We need the rear half-hoop that joins the two side bars of a right leg's brace behind the upper thigh. Take the bars' front edges at the hoop's mid-height as datum. The bars are 20 mm wide, with their leg-side faces 160 mm apart. Each has two 4.1 mm rivet holes, 10 mm behind the datum and 11 mm above and below mid-height. On the outer bar the end of an M4 screw stands 0.5 mm through, 10 mm behind the datum and 3 mm below mid-height.

The thigh is half-round behind, 144 mm wide, and reaches 94 mm behind the datum, with a 5 mm pad around it. A cable box and a cable clamp sit outside, 24 and 60 degrees round from the outer side. Each has two 3 mm rivets, 12 mm above and below mid-height. The thigh presses with up to 250 N. Expect sweat. Four a year.

Between the padded thigh and the bars there is 3 mm of room. The hoop takes 2 of it, with an outside radius of 80 mm, an inside one of 78, and 22 mm straight legs that lie flat on the bars.

It is laser-cut from 2 mm 7075-T6 sheet and rolled. The outer fibre stretches by only 1/79, or 1.3%, so the sheet rolls cold in its hard temper. Paint that dries in air keeps that temper and keeps sweat off.

Spread by the thigh, 250 N pulls each leg with 125 N, or 2.5 MPa across the holes, where 25 × 2 mm is left. The 38 mm width leaves 8 mm from each bar rivet's centre to the edge, and 7 mm at the box and clamp rivets.

The bar rivets get 4.1 mm holes and the box and clamp 3.1 mm. A 4.5 mm hole on the outer leg clears the screw's end, so the band still lies flat on the bar.

The part in FreeCAD (millimetres):

```python
"""Top band. The origin is on the outer bar's leg-side face, at its front edge and the hoop's mid-height; X runs rearward, Y up and Z toward the inner bar."""

import FreeCAD as App
import Part
from FreeCAD import Vector

OFFSET = 22  # the bars run this far ahead of the knee axis
SLIP = 0.1
CLEAR = {2.5: 2.9, 3: 3.4, 4: 4.5, 5: 5.5}
BAR_W = 20
BAND_W = 38
BAND_T = 2
STRAP_DROP = 3
TOP_CUFF = {"half": 80, "rear": -70, "width": BAND_W, "drop": STRAP_DROP}
RIVET_D = 4
RIVET_EDGE = 8
BOX_ANGLE = 24
BOX_RIVET = 3
BOX_RIVET_Y = 12
CLAMP_ANGLE = 60
FLIP = App.Rotation(Vector(1, 0, 0), 180)


def hole(place, d, depth):
    """A hole down the -Z of place."""
    return Part.makeCylinder(d / 2, depth, place.Base, place.Rotation.multVec(Vector(0, 0, -1)))


def side_view(leg, half, thick, y):
    outer = [Vector(leg, y, 0), Vector(leg + half, y, half), Vector(leg, y, 2 * half)]
    inner = [Vector(leg, y, thick), Vector(leg + half - thick, y, half), Vector(leg, y, 2 * half - thick)]
    ends = [Vector(0, y, z) for z in (0, thick, 2 * half - thick, 2 * half)]
    edges = [
        Part.LineSegment(ends[0], outer[0]).toShape(),
        Part.Arc(*outer).toShape(),
        Part.LineSegment(outer[2], ends[3]).toShape(),
        Part.LineSegment(ends[3], ends[2]).toShape(),
        Part.LineSegment(ends[2], inner[2]).toShape(),
        Part.Arc(*reversed(inner)).toShape(),
        Part.LineSegment(inner[0], ends[1]).toShape(),
        Part.LineSegment(ends[1], ends[0]).toShape(),
    ]
    return Part.Face(Part.Wire(edges))


def rivet_heights(cuff):
    return [end * (cuff["width"] / 2 - RIVET_EDGE) for end in (-1, 1)]


def band_leg(cuff):
    return OFFSET + BAR_W / 2 - cuff["rear"] - cuff["half"]


def band(cuff):
    """Half a hoop behind the leg, from the front edge of the outer bar to that of the inner."""
    half, width = cuff["half"], cuff["width"]
    piece = side_view(band_leg(cuff), half, BAND_T, -width / 2).extrude(Vector(0, width, 0))
    x = BAR_W / 2
    holes = []
    for y in rivet_heights(cuff):
        holes.append(hole(App.Placement(Vector(x, y, 0), FLIP), RIVET_D + SLIP, BAND_T))
        holes.append(hole(App.Placement(Vector(x, y, 2 * half), App.Rotation()), RIVET_D + SLIP, BAND_T))
    screw_tip = App.Placement(Vector(x, -cuff["drop"], 0), FLIP)
    holes.append(hole(screw_tip, CLEAR[4], BAND_T))
    return piece.cut(holes)


def band_seat(angle, y):
    """A place on the top band, in its coordinates, so far round from the outer side."""
    turn = App.Rotation(Vector(0, 1, 0), 180 - angle)
    centre = Vector(band_leg(TOP_CUFF), 0, TOP_CUFF["half"])
    return App.Placement(centre + turn.multVec(Vector(0, y, TOP_CUFF["half"])), turn)


def top_band_rivets():
    return [band_seat(angle, y) for angle in (BOX_ANGLE, CLAMP_ANGLE) for y in (-BOX_RIVET_Y, BOX_RIVET_Y)]


result = band(TOP_CUFF).cut([hole(place, BOX_RIVET + SLIP, 2 * BAND_T) for place in top_band_rivets()])
Part.show(result)
```
